Behind a servo motor, this piece encloses the encoder and its circuit board against coolant jets. Its datum is the motor's rear face, which has a 39.92 mm register 3 mm high, an O-ring 85 mm inside, a 3 mm dowel 30 mm below the axis and four M4 threads on a 72 mm circle, 30° either side of the vertical. The encoder is 58 mm across and fills 11 to 43 mm. Its flexible mount lies at 10.5 mm, on two M3 screws 66 mm apart across the axis. The board is 84 mm across, with its underside at 48 mm and three M3 screws on a 76 mm circle; plugs on it reach 56 mm. A signal socket on top has a 37 mm square base with M3 screws on a 30 mm square, centred at 29 mm. The rear must open for service. Stay within a 125 mm circle so that the motor's own screws can be reached. We need 2,000 a year.

A pot with inside posts and a thick pad on one side is a casting. I choose A356 in a gravity die, faced and tapped from three sides.

It is 64 mm long, which leaves 8 mm above the board's plugs for their wires. The 86 mm mouth narrows by 1° of draft to 85.4 mm at the board's seat, so the wall itself clears the board by 0.7 mm all round. The 1.5 mm fillets between that wall and the tops of the board's three posts do not: on tops left as cast at 48 mm they begin 41.2 mm from the axis and stand 0.2 mm high under the board's edge at 42 mm, so the board could not lie flat. These three tops are therefore cast with 1 mm to spare and milled flat at 48 mm, out to 42.5 mm from the axis, which is 0.5 mm past the board's edge. The walls run from 5.6 mm at the floor to 3.3 mm at the rim.

Two posts end at 10.5 mm for the encoder's mount and three at 48 mm for the board; all are tied to the wall. The screws into the motor pass through the 4 mm floor, inside the O-ring, so their holes need no seals of their own. The socket's pad is milled flat 51 mm above the axis, thick enough for blind M3 threads. Four outside ribs carry the rear lid's screws on a 97 mm circle, outside the sealed rim.

CAD program (build123d, mm):

```python
"""Encoder housing."""

import math
from build123d import *

LEAD_IN = 0.5
DIE_DRAFT = 1
CAST_R = 1.5
CLEARANCE = {3: 3.4, 4: 4.5, 5: 5.5, 6: 6.6}  # ISO 273, medium
PITCH = {3: 0.5, 4: 0.7, 5: 0.8, 6: 1, 8: 1.25}
DRILL_POINT = 140
DOWEL_SLIP = 3.1
REGISTER_D = 40
CAN_D, CAN_L, CAN_STEP_Z, CAN_STEP, CAN_DRAFT = 95, 64, 48, 0.3, 0.8
CAN_BORE, CAN_FLOOR, CAN_STOCK = 86, 4, 1
EAR_CIRCLE = 97
EAR_D = 7.5
EAR_R = 1
EAR_ANGLE = 69
SMALL_THREAD, SMALL_DEPTH = 3, 6.5
PAD_W, PAD_H = 38, 51
PAD_Z = CAN_STEP_Z - PAD_W / 2
PAD_HOLE = 16
FLOOR_CIRCLE = 72
FLOOR_ANGLES = (60, 120, 240, 300)
FLOOR_THREAD = 4
CAN_DOWEL_XY = (0, -30)
POST_D, ARM_POST_Z, BOARD_POST_Z, BOARD_CIRCLE, BOARD_ANGLE = 7, 10.5, 48, 76, 30
BOARD_SEAT_D = 85  # milled on the posts' tops, for the board of 84
BASE_HOLES = 30
ARM_CIRCLE = 66


def tan(degrees):
    return math.tan(math.radians(degrees))


def polar(radius, degrees):
    return radius * math.cos(math.radians(degrees)), radius * math.sin(math.radians(degrees))


def ring_of(circle, count, start=0):
    return [polar(circle / 2, start + 360 * k / count) for k in range(count)]


def square_of(side):
    return [(sx * side / 2, sy * side / 2) for sx, sy in ((1, 1), (-1, 1), (-1, -1), (1, -1))]


def bend(before, corner, after, radius):
    """Where an arc of that radius leaves the line into a corner, its middle, and where it joins the line out."""
    at, into, out = Vector(corner), (Vector(before) - Vector(corner)).normalized(), (Vector(after) - Vector(corner)).normalized()
    half = math.radians(into.get_angle(out)) / 2
    return at + into * radius / math.tan(half), at + (into + out).normalized() * (radius / math.sin(half) - radius), at + out * radius / math.tan(half)


def rounded_corners(corners):
    """For each corner of a closed outline: its point, or the three points of its arc."""
    points = [c[:2] for c in corners]
    return [bend(points[k - 1], points[k], points[(k + 1) % len(points)], c[2]) if len(c) == 3 else (Vector(c),) for k, c in enumerate(corners)]


def outline(corners, plane=Plane.XY):
    """A sketch through corners (x, y) or (x, y, radius)."""
    runs = rounded_corners(corners)
    edges = [Edge.make_three_point_arc(*run) for run in runs if len(run) == 3] + [Edge.make_line(runs[k - 1][-1], run[0]) for k, run in enumerate(runs)]
    with BuildSketch(plane) as sketch:
        make_face(edges)
    return sketch.sketch


def half_section(corners):
    """A sketch of (radius, z) corners, to be revolved about z."""
    return outline(corners, Plane.XZ)


def bore_section(wall):
    """The half section of the room inside a wall of (radius, z) corners."""
    return half_section([(0, wall[0][1]), *wall, (0, wall[-1][1])])


def inside_corners(part):
    """The sharp edges of a casting that point into the metal, and want a fillet."""
    beside = {}
    for face in part.faces():
        for edge in face.edges():
            beside.setdefault(edge, []).append(face.normal_at(edge @ 0.5))
    return ShapeList(edge for edge, ways in beside.items() if ways[0].get_angle(ways[-1]) > 25 and part.is_inside(edge @ 0.5 + (ways[0] - ways[-1]) * 0.05))


def drill_depth(thread, depth):
    return depth + 2 * PITCH[thread]


def blind_hole(d, depth, thread=0, thread_depth=0):
    """A drilled hole with its point, from z = 0 downward; with a thread, tapped to thread_depth."""
    mouth = [(thread / 2, 0), (thread / 2, -thread_depth), (d / 2, -thread_depth)] if thread else [(d / 2, 0)]
    with BuildPart() as hole:
        revolve(half_section([(0, 0), *mouth, (d / 2, -depth), (0, -depth - d / 2 / tan(DRILL_POINT / 2))]), Axis.Z)
    return hole.part


def tapped_hole(thread, depth):
    return blind_hole(thread - PITCH[thread], drill_depth(thread, depth), thread, depth)


def facing_down(z):
    return Location((0, 0, z), (180, 0, 0))


def from_below(points, z):
    return [Pos(x, y) * facing_down(z) for x, y in points]


def from_above(points, z):
    return [Pos(x, y, z) for x, y in points]


EAR_HOLES = ring_of(EAR_CIRCLE, 4, EAR_ANGLE)
ARM_HOLES = ring_of(ARM_CIRCLE, 2)
BOARD_HOLES = ring_of(BOARD_CIRCLE, 3, BOARD_ANGLE)
FLOOR_HOLES = [polar(FLOOR_CIRCLE / 2, a) for a in FLOOR_ANGLES]
PAD = Plane((0, PAD_H, PAD_Z), x_dir=(-1, 0, 0), z_dir=(0, 1, 0))
CAN_REGISTER = [(REGISTER_D / 2 + LEAD_IN, 0), (REGISTER_D / 2, LEAD_IN), (REGISTER_D / 2, CAN_FLOOR)]


def can_section(z, step=0, pad=False):
    """The outside at that height: a round with four ribs for the lid's screws, and the signal socket's pad."""
    lean = tan(CAN_DRAFT)
    r, rib = CAN_D / 2 - lean * z - step, EAR_D + 2 * lean * (CAN_STEP_Z - z) - 2 * step
    with BuildSketch(Plane.XY.offset(z)) as section:
        Circle(r)
        with PolarLocations(EAR_CIRCLE / 2 - EAR_D / 2, 4, EAR_ANGLE):
            SlotCenterToCenter(EAR_D, rib)
        if pad:
            with Locations((0, PAD_H + CAN_STOCK + lean * (CAN_STEP_Z - z))):
                Rectangle(PAD_W + 2 * lean * (CAN_STEP_Z - z), PAD_W / 2, align=(Align.CENTER, Align.MAX))
        fillet([v for v in section.vertices() if math.isclose(math.hypot(v.X, v.Y), r, abs_tol=0.001) and abs(v.Y) > 1], EAR_R)
    return section.sketch


def can_casting():
    """The encoder housing as it leaves the die."""
    s, end = CAN_STOCK, CAN_L + CAN_STOCK
    with BuildPart() as casting:
        extrude(can_section(-s, pad=True), CAN_STEP_Z + s, taper=CAN_DRAFT)
        extrude(can_section(CAN_STEP_Z, CAN_STEP), end - CAN_STEP_Z, taper=CAN_DRAFT)
        revolve(bore_section([(REGISTER_D / 2 - s - LEAD_IN, -s), (REGISTER_D / 2 - s, CAN_FLOOR), (CAN_BORE / 2 - tan(DIE_DRAFT) * CAN_L, CAN_FLOOR, CAST_R), (CAN_BORE / 2, end)]), Axis.Z, mode=Mode.SUBTRACT)
        for circle, count, angle, top in ((ARM_CIRCLE, 2, 0, ARM_POST_Z), (BOARD_CIRCLE, 3, BOARD_ANGLE, BOARD_POST_Z + s)):  # posts, tied to the wall; the board's have stock on top
            width = POST_D + 2 * tan(DIE_DRAFT) * top
            with BuildSketch(Plane.XY.offset(CAN_FLOOR - 1)):
                with PolarLocations(circle / 2, count, angle):
                    Circle(width / 2)
                    Rectangle((CAN_BORE - circle) / 2 + 1.5, width, align=(Align.MIN, Align.CENTER))
            extrude(amount=top - CAN_FLOOR + 1, taper=DIE_DRAFT)
        fillet([e for e in inside_corners(casting.part) if math.hypot((e @ 0.5).X, (e @ 0.5).Y) < CAN_BORE / 2], CAST_R)
    return casting.part


with BuildPart() as can:
    add(can_casting())
    split(bisect_by=Plane.XY, keep=Keep.TOP)
    split(bisect_by=Plane.XY.offset(CAN_L), keep=Keep.BOTTOM)
    revolve(bore_section(CAN_REGISTER), Axis.Z, mode=Mode.SUBTRACT)
    with Locations((0, 0, BOARD_POST_Z)):  # the board's seats, milled past its edge so that no fillet lifts it
        Cylinder(BOARD_SEAT_D / 2, CAN_L, align=(Align.CENTER, Align.CENTER, Align.MIN), mode=Mode.SUBTRACT)
    with Locations(PAD):
        Box(CAN_D, 2 * CAN_L, CAN_FLOOR, align=(Align.CENTER, Align.CENTER, Align.MIN), mode=Mode.SUBTRACT)
        Hole(PAD_HOLE / 2, PAD_HOLE)
        with Locations(*square_of(BASE_HOLES)):
            add(tapped_hole(SMALL_THREAD, SMALL_DEPTH), mode=Mode.SUBTRACT)
    with Locations(*from_above(EAR_HOLES, CAN_L), *from_above(BOARD_HOLES, BOARD_POST_Z)):
        add(tapped_hole(SMALL_THREAD, SMALL_DEPTH), mode=Mode.SUBTRACT)
    with Locations(*from_below(ARM_HOLES, 0)):
        Hole(SMALL_THREAD / 2, ARM_POST_Z + 1)
    with Locations(*from_below(FLOOR_HOLES, 0)):
        Hole(CLEARANCE[FLOOR_THREAD] / 2, CAN_FLOOR + 1)
    with Locations(*from_below([CAN_DOWEL_XY], 0)):
        Hole(DOWEL_SLIP / 2, CAN_FLOOR + 1)

result = can.part
```
